- Closes one end of a ball-guided carriage and turns both rows of 5 mm balls into their return holes.
- Datum: carriage end face z = 0, outward positive; x from the centre, y up from the rows.
- Rows at x ±23.5, return holes at x ±12.5. Half-round inserts, radius 4 and 7 high, at x ±18 form the inside of each turn.
- Retaining wires, 1 mm: straight tails at x ±24.16, z = 6.8 to 9.6.
- Grease hole at x = 0, y = 2.
- M3 threads at x ±5.3, y = -1, with recesses 5.5 wide and 1.5 deep.
- Outside sit a 1.5 mm rubber seal and a stiff plate.
- Track walls at x ±24, grooved along the rows in gothic arches of 2.6 radius, which come to 2.5 from the rows' centres; a nut flange 6 above the rows, a floor 8 below.
- 0.26 m/s. 2000 a year.

Balls slide through the turns, so the cap is acetal, and its hollows suit moulding: a core forms both turns from the carriage side.

The body is 46 × 11 mm and 10 mm thick, 0.5 mm below the flange. The ball way is 5.5 mm wide, and the seats are 0.08 mm under the inserts' size so that they press in.

Lips of 2.2 mm radius reach into the track grooves from z = 4.8 outward. They take the balls over from the wires, and a tapered hole in each holds a wire's tail.

Collars 5.3 mm in diameter enter the carriage's recesses and place the cap. On the back, two bosses 1.7 mm high carry the plate, and 0.5 mm beads leave 1.2 mm for the seal, squeezing it by a fifth. A groove 1.2 mm wide leads grease to both turns.

Three pockets in the back keep the walls even, and 0.6° of draft lets the part leave the mould. The collars reach up to y = 1.65. A grease groove level with the grease hole, at y = 2, would start at y = 1.4, and the collars would overhang it by 0.25 mm, so the core couldn't draw out of it. The groove's middle therefore lies 0.4 mm higher, at y = 2.4, where it clears the collars by 0.15 mm and still meets the 4.5 mm grease hole and both turns.

The part in build123d (millimetres):

```python
"""Return cap. z = 0 meets the carriage body; y is up, from the ball rows."""

import math
from build123d import *

MOULDED_PLAY = 0.2
CHANNEL_W = 48
BALL_D = 5
ROW_GAP = 0.5
ROW_X = CHANNEL_W / 2 - ROW_GAP
RACE_H = 9
TURN_R = 5.5
BALL_WAY_D = 5.5
TURN_X, RETURN_X = ROW_X - TURN_R, ROW_X - 2 * TURN_R
GUIDE_R, GUIDE_H, GUIDE_TIGHT = 4, 7, 0.08
CAP_H, CAP_T, CAP_R, CAP_TAPER = 11, 10, 1, 0.1
CAP_SCREW_X, CAP_SCREW_DROP = 5.3, 1
COLLAR_D, COLLAR_H = 5.3, 1.2
PICKUP_GAP, PICKUP_FROM = 0.3, 4.8
WIRE_D = 1
WIRE_GAP = 0.15
WIRE_ANGLE = 40
WIRE_KNEE_R = 2
WIRE_SLOT_L = 6.5
WIRE_R = TURN_R + BALL_D / 2 + WIRE_GAP + WIRE_D / 2
WIRE_TAIL_X = (WIRE_R + WIRE_KNEE_R) * math.cos(math.radians(WIRE_ANGLE)) - WIRE_KNEE_R  # from the middle of the turn
FEED_RISE, FEED_W = 2.4, 1.2  # higher than the grease hole, so that the groove clears the collars
CAP_POCKETS = [(0, 4.2, 6.5), (-9.7, 2.4, 3.5), (9.7, 2.4, 3.5)]  # x, width, depth
CAP_POCKET_H = 7.4
SEAL_ROOM, BEAD_X, BEAD_W, BEAD_H = 1.7, 20, 0.8, 0.5  # the beads squeeze the seal by a fifth
BODY_X = ROW_X - ROW_GAP
DRAFT = 0.6
CLEAR = {3: 3.4, 4: 4.5, 5: 5.5}  # ISO 273, medium
SIDES = (1, -1)
BACK = (0, -1, 0)
CAP_SPOTS = [(s * CAP_SCREW_X, -CAP_SCREW_DROP) for s in SIDES]
FOOT = (Align.CENTER, Align.CENTER, Align.MIN)


def turn_pocket():
    """The outer wall of a ball turn, and the seat of its guide."""
    with BuildPart() as pocket:
        with BuildSketch():
            SlotCenterToCenter(2 * TURN_R, BALL_WAY_D)
            Rectangle(2 * GUIDE_R - GUIDE_TIGHT, GUIDE_H - GUIDE_TIGHT)
            split(bisect_by=Plane.YZ)
        revolve(axis=Axis((0, 0, 0), BACK), revolution_arc=180)
    return pocket.part


def cap_pockets():
    """Cored from the back of the return cap, for even walls."""
    with BuildPart() as pockets:
        for x, width, depth in CAP_POCKETS:
            with BuildSketch(Plane.XY.offset(CAP_T)):
                with Locations((x, 0)):
                    RectangleRounded(width, CAP_POCKET_H, 0.8)
            extrude(amount=-depth, taper=2 * DRAFT)
    return pockets.part


def cap_bosses():
    """On the back of the return cap: two bosses carry the seal plate, and a bead grips the seal behind each lip."""
    with BuildPart() as bosses:
        with Locations(*[(x, y, CAP_T) for x, y in CAP_SPOTS]):
            Cylinder(COLLAR_D / 2, SEAL_ROOM, align=FOOT)
        with Locations(*[(s * BEAD_X, 0, CAP_T) for s in SIDES]):
            Box(BEAD_W, RACE_H, BEAD_H, align=FOOT)
    return bosses.part


with BuildPart() as cap:
    with BuildSketch(Plane.XY.offset(CAP_T)):
        RectangleRounded(2 * BODY_X, CAP_H, CAP_R)
    extrude(amount=-CAP_T, taper=DRAFT)
    with BuildSketch(Plane.XY.offset(CAP_T)):  # lips in the raceways, which take the balls over from the wires
        with Locations(*[(s * ROW_X, 0) for s in SIDES]):
            Circle(BALL_D / 2 - PICKUP_GAP)
    extrude(amount=PICKUP_FROM - CAP_T, taper=DRAFT)
    slot = WIRE_D + MOULDED_PLAY
    with Locations(*[(s * (TURN_X + WIRE_TAIL_X + (BALL_D - slot) / 2), 0, 0) for s in SIDES]):  # slots for the wires
        Box(BALL_D, slot, WIRE_SLOT_L, align=FOOT, mode=Mode.SUBTRACT)
    with Locations(*[(s * (TURN_X + WIRE_TAIL_X), 0, WIRE_SLOT_L) for s in SIDES]):  # tapered holes centre their tails
        Cone((slot - CAP_TAPER / 2) / 2, WIRE_D / 2, CAP_T - WIRE_SLOT_L, align=FOOT, mode=Mode.SUBTRACT)
    with Locations(*[(s * TURN_X, 0, 0) for s in SIDES]):
        add(turn_pocket(), mode=Mode.SUBTRACT)
    with Locations((0, FEED_RISE, 0)):  # grease groove from the gallery to both turns
        Box(2 * RETURN_X, FEED_W, 2 * FEED_W, mode=Mode.SUBTRACT)
    add(cap_pockets(), mode=Mode.SUBTRACT)
    add(cap_bosses())
    with Locations(*[(x, y, -COLLAR_H) for x, y in CAP_SPOTS]):  # collars locate it on the body
        Cylinder(COLLAR_D / 2, COLLAR_H, align=FOOT)
        Cone(CLEAR[3] / 2 + CAP_TAPER, CLEAR[3] / 2, COLLAR_H + CAP_T + SEAL_ROOM, align=FOOT, mode=Mode.SUBTRACT)

result = cap.part
```
